- Keeps dust in a floor robot's bin when the fan stops or the bin is carried.
- Datum: lower edge of the bin's inlet, on the inner face of the front wall.
- Inlet: 60 wide, 13 high, corners R3. The wall round it is flat and almost upright.
- Free wall: over 30 to the sides, 3 below, 22 above.
- Air enters at up to 2 kPa and must open it by itself; it must fall shut without a spring.
- Dust, hair and grit pass at every run.
- 200,000 a year.

The simplest valve here is a sheet that hangs over the hole. Rubber 0.5 thick bends under the draught, since 2 kPa on the inlet could push with up to 0.002 × 60 × 13 = 1.6 N, while the sheet weighs only about a gram. Its own weight brings it back against the wall.

It measures 66 by 23. That covers the inlet by 3 at each side and 2 below, enough to close without rubbing on the bin's floor. Above the inlet it reaches 8 up the wall: this strip is bonded, and the rubber below it is the hinge, so there is no pin for hair to wind round.

The corners are rounded by 2, so that they don't start to peel or tear. A flat outline without holes is die-cut from sheet, which needs no mould.

The part in CadQuery (millimetres):

```python
"""Inlet flap, drawn lying flat: y runs up the wall, the inlet's lower edge is at y = 29, and the face at z = 0.5 lies on the wall."""

import cadquery as cq

INLET = (-30, 30, 29, 42)  # the bin's mouth: its sides in x, then its lower and upper edges in y

x0, x1, y0, y1 = INLET[0] - 3, INLET[1] + 3, INLET[2] - 2, INLET[3] + 8

flap = (
    cq.Workplane("XY", origin=((x0 + x1) / 2, (y0 + y1) / 2, 0))
    .box(x1 - x0, y1 - y0, 0.5, centered=(True, True, False))
    .edges("|Z")
    .fillet(2)
)

result = flap
```
